- Main body of a hand-held tyre inflator: carries every part and ducts the air. 200,000 a year; 11 bar, proof 13; outdoors.
- Datum: valve axis at x = y = 0, z up, grip along +y (mm).
- Air-line plug: G1/4, y -24.5, z 12. Hose stud: M10x1, 8 long, y 18.5, z 12.
- Plunger, from below: 5.95 stem, sliding ring at z 43.5, tip at z 55.5. Its 7.5 seat ring, centred at z 15.6, closes upward; stroke 3.
- Cap: M10x1, shoulder at z 2.5, on a 10x1.5 O-ring.
- Lever: 4 mm pin along x at y -14.5, z 41; cheeks 19.6 apart. Stop it after 10.4° down, under 250 N at 50 mm from the pin, and 5° up.
- Gauge: R1/4 stud along y at z 34, from y 72 to 85.
- Bleed valve: M8x1, 7 long, seated at x -10, y 60, z 34.
- Rubber sleeve: 18 bore, from y 32.5.

The brief joins five threaded ports and two lever stops in one pressure-tight piece. Zinc die casting forms nearly all of it in one shot; the ports are then machined and the outside chromed. The die parts at x = 0, with 1° draft.

- **Valve bore:** a 90° cone seats the ring and leads to a 6.6 mm throat. The stem ring passes the cross holes there without rubbing, then a lead-in eases it into the 6 mm bore.
- **Airways:** a 3.5 mm drilling at 35° joins throat and hose port. A cored gallery, widening toward the gauge, feeds gauge and bleed valve. A flat in it leaves about 6 mm for the M8 thread.
- **Walls:** side panels 2.7 mm deep thin the block, leaving 1.8 mm over the M10 thread. The 18.6 mm core swells to 21.2 round the gauge's thread, for a 4 mm wall that thins to 2.7 mm at the mouth.
- **Stops:** a horn about 32 mm from the pin takes 250 × 50 / 32 = 390 N. A heel behind the pin stops the lever's tail.

The part in CadQuery (millimetres):

```python
"""Body."""

from math import cos, radians, sin, tan
import cadquery as cq

G14_D = 13.16
G14_DRILL = 11.8
M10_D, M10_DRILL = 10, 9  # M10x1: valve cap and hose tail, as long as the block has room for
M8_D = 8
DRILL_POINT = tan(radians(31))  # rise of a 118 degree point for each mm of radius
CORD, SQUEEZE = 1.5, 0.2  # O-rings
SQUEEZED = CORD * (1 - SQUEEZE)
DRAFT, BLEND = 1, 0.6
BLOCK_W, BLOCK_L, BLOCK_BOTTOM, BLOCK_TOP = 19, 20, 2.5, 44
PANEL_RIM, PANEL_DEPTH = 2.2, 2.7
PORT_Z, GRIP_Z = 12, 34
INLET_Y, INLET_D, INLET_RING_L, INLET_NECK_D, INLET_CHAMFER = -24.5, 18, 6.5, 16.5, 0.6
COLUMN_Y, COLUMN_D, COLUMN_TOP = -7.2, 8.5, 32  # the round rib above the inlet
OUTLET_Y, OUTLET_D, OUTLET_BLEND = 18.5, 14.5, 2
BARREL_D, PAD_H, PAD_END, PAD_MARK_D, PAD_MARK_Y = 18.6, 15, 24, 11.5, 16.5
CONE_Y, COLLAR_Y, COLLAR_END, COLLAR_D, FACET_END = 22.5, 27.5, 32.5, 27, 29
CORE_D, CORE_END, SOCKET_D, SOCKET_Y, SOCKET_RAMP = 18.6, 82.5, 21.2, 71, 2.5  # the grip's core, thickened round the gauge's thread
PIVOT_Y, PIVOT_Z, PIVOT_HOLE = -14.5, 41, 4.2
LUG_R, LUG_Z, HEEL_Y, HEEL_T, HEEL_W = 4, 37.5, -22.5, 2, 14  # the heel stops the lever's tail
GUIDE_D, GUIDE_TOP = 10, 49
STOP_W, STOP = 4, [(3.5, 43), (9, 43), (15, 51.5), (15, 55.9), (11.5, 54.7), (3.5, 47)]  # y, z; the lever lands on this horn, under the hand and clear of the plunger
BORE_D, THROAT_D, THROAT_TOP, LEAD_IN = 6, 6.6, 35, 1.3  # the stem ring passes the cross holes in the wider throat, and a lead-in eases it into the bore
SEAT_Z, CAP_TAP, CAP_SEAL_D = 16.2, 9.5, 13.6  # the seat is a 90 degree cone
INLET_TAP, INLET_DEPTH, FEED_D = 13.5, 15.5, 5
OUTLET_TAP, OUTLET_DEPTH = 9.5, 11  # flat at the bottom, which leaves a wall to the valve chamber
SLANT_D, SLANT_ANGLE, SLANT_DROP, SLANT_L = 3.5, 35, 2, 21  # from the outlet up to the valve's waist
GAUGE_TAP, GAUGE_DEPTH = 12.5, 14.5
GALLERY = [(8, 6), (9.2, 7), (10.6, 68), (10.9, 70), (11.3, CORE_END)]  # cored way to gauge and bleed valve: diameter, y
NOZZLE_D, NOZZLE_DROP = 3.4, 1.7  # from the gallery into the throat, below the lead-in
BLEED_Y, BLEED_X, BLEED_SEAT_D = 60, -10, 11  # a boss on the core seats the bleed valve and locates the sleeve
LEDGE = [(-3.6, 0), (-4.1, 66)]  # x, y: a flat in the gallery gives the bleed valve's thread its length


def axis(origin, direction, out=(1, 0, 0)):
    """A plane whose y runs along an axis and whose x points out from it."""
    return cq.Plane(origin, out, cq.Vector(*out).cross(cq.Vector(*direction)))


def along_y(y, z, way=1):
    """An axis on the body's middle that runs along Y."""
    return axis((0, y, z), (0, way, 0))


def turned(plane, points):
    """A round piece about the plane's y, from (diameter, y) corners."""
    return cq.Workplane(plane).polyline([(d / 2, y) for d, y in points]).close().revolve(360, (0, 0), (0, 1))


def rod(plane, d, length):
    """A plain cylinder along the plane's y."""
    return turned(plane, [(0, 0), (d, 0), (d, length), (0, length)])


def port(plane, thread_d, tapped, drill_d, depth, point=DRILL_POINT):
    """The room of a tapped hole that ends in its drill's point."""
    return turned(plane, [(0, 0), (thread_d, 0), (thread_d, tapped), (drill_d, tapped), (drill_d, depth), (0, depth + drill_d / 2 * point)])


def blended(body, piece, radius):
    """The body joined with a piece, with a fillet where their surfaces meet."""
    joined = body.union(piece)
    old = cq.Compound.makeCompound(body.edges().vals() + piece.edges().vals())
    seam = [e for e in joined.edges().vals() if old.distance(cq.Vertex.makeVertex(*e.positionAt(0.5).toTuple())) > 1e-3]
    return joined.newObject(seam).fillet(radius)


MIDDLE = axis((0, 0, 0), (0, 0, 1))
VALVE_PORT = axis((0, 0, BLOCK_BOTTOM), (0, 0, 1))
CHAMBER_DEPTH = SEAT_Z - BLOCK_BOTTOM - (M10_DRILL - THROAT_D) / 2
INLET, OUTLET, GAUGE_PORT = along_y(INLET_Y, PORT_Z), along_y(OUTLET_Y, PORT_Z, -1), along_y(CORE_END, GRIP_Z, -1)
SLANT = axis((0, OUTLET_Y, PORT_Z - SLANT_DROP), (0, -cos(radians(SLANT_ANGLE)), sin(radians(SLANT_ANGLE))))
BLEED = axis((BLEED_X, BLEED_Y, GRIP_Z), (-1, 0, 0), out=(0, 1, 0))


def body_outside():
    """The casting's outer form; the die parts at x = 0."""
    block = cq.Workplane("YZ").center(0, BLOCK_TOP / 2).rect(BLOCK_L, BLOCK_TOP).extrude(BLOCK_W / 2, taper=DRAFT)
    lug = (
        cq.Workplane("YZ")
        .center(PIVOT_Y / 2, (LUG_Z + BLOCK_TOP) / 2)
        .rect(-PIVOT_Y, BLOCK_TOP - LUG_Z)
        .extrude(BLOCK_W / 2, taper=DRAFT)
    )
    lug_round = cq.Workplane("YZ").center(PIVOT_Y, PIVOT_Z).circle(LUG_R).extrude(BLOCK_W / 2, taper=DRAFT)
    heel = (
        cq.Workplane("YZ")
        .polyline([(PIVOT_Y, BLOCK_TOP), (HEEL_Y, BLOCK_TOP), (HEEL_Y, BLOCK_TOP - HEEL_T), (PIVOT_Y, LUG_Z)])
        .close()
        .extrude(HEEL_W / 2, taper=DRAFT)
    )
    pad = cq.Workplane("YZ").center(PAD_END / 2, GRIP_Z).rect(PAD_END, PAD_H).extrude(BLOCK_W / 2, taper=DRAFT)
    half = block.union(lug).union(lug_round).union(heel).union(pad)
    body = half.union(half.mirror("YZ")).cut(cq.Workplane("XY").box(100, 100, 2 * BLOCK_BOTTOM))

    column = (
        cq.Workplane("XZ", origin=(0, COLUMN_Y, 0))
        .moveTo(0, PORT_Z)
        .lineTo(COLUMN_D / 2, PORT_Z)
        .lineTo(COLUMN_D / 2, COLUMN_TOP - 3)
        .tangentArcPoint((COLUMN_D / 2 - 3, COLUMN_TOP), relative=False)
        .lineTo(0, COLUMN_TOP)
        .close()
        .revolve(360, (0, 0), (0, 1))
    )
    body = body.union(column)
    inlet = turned(INLET, [(0, 0), (INLET_D - 1, 0), (INLET_D, 0.5), (INLET_D, INLET_RING_L), (INLET_NECK_D, INLET_RING_L + 0.5), (INLET_NECK_D, -INLET_Y - 8), (0, -INLET_Y - 8)])
    body = blended(body, inlet, BLEND)
    body = blended(body, rod(OUTLET, OUTLET_D, OUTLET_Y - 8), OUTLET_BLEND)

    grip = turned(along_y(0, GRIP_Z), [(0, 8), (BARREL_D, 8), (BARREL_D, CONE_Y), (COLLAR_D, COLLAR_Y), (COLLAR_D, COLLAR_END - 0.3),
                                       (CORE_D, COLLAR_END), (CORE_D, SOCKET_Y - SOCKET_RAMP), (SOCKET_D, SOCKET_Y), (SOCKET_D, CORE_END - SOCKET_RAMP), (CORE_D, CORE_END), (0, CORE_END)])
    body = (
        body.union(grip)
        .edges("%CIRCLE")
        .filter(lambda e: COLLAR_END - 0.4 < e.Center().y < COLLAR_END + 0.1)
        .fillet(BLEND)
    )
    facet = (  # the pads run on into the cone, and out in a facet
        cq.Workplane("XY", origin=(0, 0, GRIP_Z))
        .polyline([(BLOCK_W / 2, CONE_Y), (COLLAR_D / 2 + 0.5, CONE_Y), (COLLAR_D / 2 + 0.5, FACET_END), (BLOCK_W / 2, PAD_END)])
        .close()
        .extrude(PAD_H / 2, both=True)
    )
    body = body.cut(facet).cut(facet.mirror("YZ"))
    body = body.union(turned(BLEED, [(0, 0), (BLEED_SEAT_D, 0), (BLEED_SEAT_D + 1.2, -3.5), (0, -3.5)]))

    guide = turned(MIDDLE, [(0, BLOCK_TOP - 1), (GUIDE_D, BLOCK_TOP - 1), (GUIDE_D, GUIDE_TOP - 0.5), (0, GUIDE_TOP + 0.5)])
    body = blended(body, guide, BLEND)
    horn = cq.Sketch().polygon([*STOP, STOP[0]]).vertices(">>Y[-1] or >>Y[-2] or >>Y[-3]").fillet(1)
    body = body.union(cq.Workplane("YZ").placeSketch(horn).extrude(STOP_W / 2, both=True, taper=DRAFT))

    outline = cq.Sketch().rect(BLOCK_L - 2 * PANEL_RIM, BLOCK_TOP - BLOCK_BOTTOM - 2 * PANEL_RIM).vertices().fillet(0.8)
    panel = (
        cq.Workplane("YZ", origin=(BLOCK_W / 2, 0, (BLOCK_BOTTOM + BLOCK_TOP) / 2))
        .placeSketch(outline)
        .extrude(-PANEL_DEPTH, taper=3 * DRAFT)
        .faces("<X")
        .edges()
        .fillet(BLEND)
    )
    pad_mark = cq.Workplane("YZ", origin=(BLOCK_W / 2, PAD_MARK_Y, GRIP_Z)).circle(PAD_MARK_D / 2).extrude(0.3, both=True)
    for recess in (panel, pad_mark):
        body = body.cut(recess).cut(recess.mirror("YZ"))
    return body


def gallery():
    room = turned(along_y(0, GRIP_Z), [(0, GALLERY[0][1]), *GALLERY, (0, CORE_END)])
    nozzle = turned(along_y(0, GRIP_Z - NOZZLE_DROP), [(0, 0), (NOZZLE_D, 0), (NOZZLE_D + 0.4, GALLERY[1][1]), (0, GALLERY[1][1])])
    ledge = (
        cq.Workplane("XY", origin=(0, 0, GRIP_Z))
        .polyline([*LEDGE, (BLEED_X, GALLERY[-2][1]), (BLEED_X, 0)])
        .close()
        .extrude(CORE_D, both=True)
    )
    return room.union(nozzle).cut(ledge)


body = (
    body_outside()
    .cut(gallery())
    .cut(port(VALVE_PORT, M10_D, CAP_TAP, M10_DRILL, CHAMBER_DEPTH, point=1))  # its cone is the seat
    .cut(turned(MIDDLE, [(0, 0), (THROAT_D, 0), (THROAT_D, THROAT_TOP), (BORE_D, THROAT_TOP + LEAD_IN), (BORE_D, GUIDE_TOP + 1), (0, GUIDE_TOP + 1)]))
    .cut(rod(VALVE_PORT, CAP_SEAL_D, SQUEEZED))
    .cut(port(INLET, G14_D, INLET_TAP, G14_DRILL, INLET_DEPTH))
    .cut(port(OUTLET, M10_D, OUTLET_TAP, M10_DRILL, OUTLET_DEPTH, point=0))
    .cut(port(GAUGE_PORT, G14_D, GAUGE_TAP, G14_DRILL, GAUGE_DEPTH))
    .cut(rod(INLET, FEED_D, -INLET_Y))
    .cut(rod(SLANT, SLANT_D, SLANT_L))
    .cut(turned(INLET, [(0, 0), (G14_D + 2 * INLET_CHAMFER, 0), (G14_D, INLET_CHAMFER), (0, INLET_CHAMFER)]))
    .cut(rod(BLEED, M8_D, BLEED_X))
    .cut(cq.Workplane("YZ", origin=(0, PIVOT_Y, PIVOT_Z)).circle(PIVOT_HOLE / 2).extrude(BLOCK_W, both=True))
)

result = body
```
